This piece covers the thumb's side of the palm in a powered training glove for a right hand, put on with the other hand. Datum: middle of the wrist edge, x to the fingers, y to the thumb, z out of the back of the hand, mm.
- It is sewn to the back piece along z = 0, at y 31 (x 0), 39 (x 30) and 49 (x 60).
- The palm's outside lies 21 deep at x 0 and x 30, and 19 at x 60. Its deepest line moves from y 0 to y 18 toward the ball of the thumb.
- A matching piece covers the other side; the glove must open between them.
- A wrist flap is sewn on over x 1 to 20.
- A strap's hook patch, 16 × 9, grips it near x 42, y 8, with a pull of about 4 N.
- The hand must still close round a tumbler.
- It lies on skin and sweat. 20,000 a year.

The hooks decide the cloth: neoprene faced with loops, 2 mm thick, so that the strap holds wherever it lands and no separate loop patch is sewn on. It is also soft against the skin.

The ball of the thumb curves both ways. A flat cut would need a dart there, so the cloth is stretched over a pad of the hand's shape, set there by heat and trimmed. The only seam of its own is then the one to the back.

The inner edge runs straight, 1 mm short of the middle. With its neighbour that leaves a 2 mm slot the full length of the palm, which opens wide to let a limp hand in.

It stops 60 mm from the wrist. Beyond that it leaves the palm free, so that it doesn't bunch up between hand and tumbler.

CAD program (build123d, mm):

```python
"""Thumb palm, drawn palm up: half a turn about x from the brief's datum, so the thumb is toward -y and z points out of the palm."""

import math
from build123d import *

WRAP_T = 2
WRAP_BACK = [(0, -30, 31, 0, 21, 2.2, 2.2), (30, -43, 39, 11, 22.5, 2.8, 2.2), (60, -53.5, 49, 18, 27, 4.4, 2.2), (88, -56, 57, 18, 35, 5, 3)]
PALM_DEPTHS, PALM_END, PALM_GAP = (21, 21, 19, 16), 60, 2  # the palm opens along its middle to let the hand in


def block(x0, x1, y0, y1, z0, z1):
    return Solid.make_box(x1 - x0, y1 - y0, z1 - z0, Plane((x0, y0, z0)))


SKIRT = 12  # the pad over which the cloth is formed runs on so far below the seam, and half as far past its first and last rows


def pad(rows, grow=0):
    """A smooth half body through rows, grown or shrunk all round."""
    def beyond(a, b, x):
        return tuple(u + (v - u) * (x - a[0]) / (b[0] - a[0]) for u, v in zip(a, b))

    rows = [beyond(rows[0], rows[1], rows[0][0] - SKIRT / 2), *rows[1:-1], beyond(rows[-1], rows[-2], rows[-1][0] + SKIRT / 2)]
    rings = []
    for k, (x, y0, y1, crown, high, *fullness) in enumerate(rows):
        a, b = rows[max(k - 1, 0)], rows[min(k + 1, len(rows) - 1)]
        out, points = [grow * math.hypot(1, (b[i] - a[i]) / (b[0] - a[0])) for i in (1, 2, 4)], []
        for turn in range(0, 181, 15):
            c, s = math.cos(math.radians(turn)), math.sin(math.radians(turn))
            full, half = fullness[c > 0], y1 - crown if c > 0 else crown - y0
            r = (abs(c) ** full + s**full) ** (-1 / full)
            normal = Vector(0, math.copysign(abs(c) ** (full - 1), c) / half, s ** (full - 1) / high).normalized()
            points.append((x, crown + r * c * half + normal.Y * out[c > 0], r * s * high + normal.Z * out[2]))
        hem = [(x, y, grow - SKIRT) for y in (y1 + out[1], y0 - out[0])]
        arch = Edge.make_spline([hem[0], *points, hem[1]], parameters=list(range(len(points) + 2)))
        rings.append(Wire([arch, Edge.make_line(*hem)]))
    return Solid.make_loft(rings)


WRAP_PALM = [(x, -y1, -y0, -crown, depth, 2.4, 2.4) for (x, y0, y1, crown, *_), depth in zip(WRAP_BACK, PALM_DEPTHS)]
rows = WRAP_PALM
x0 = 0
x1 = PALM_END
z0 = 0
grow = 0
y0 = -100
y1 = -PALM_GAP / 2
t = WRAP_T

with BuildPart() as part:
    add(pad(rows, grow) & block(x0, x1, y0, y1, z0, 100))
    add(pad(rows, grow - t), mode=Mode.SUBTRACT)

result = part.part
```
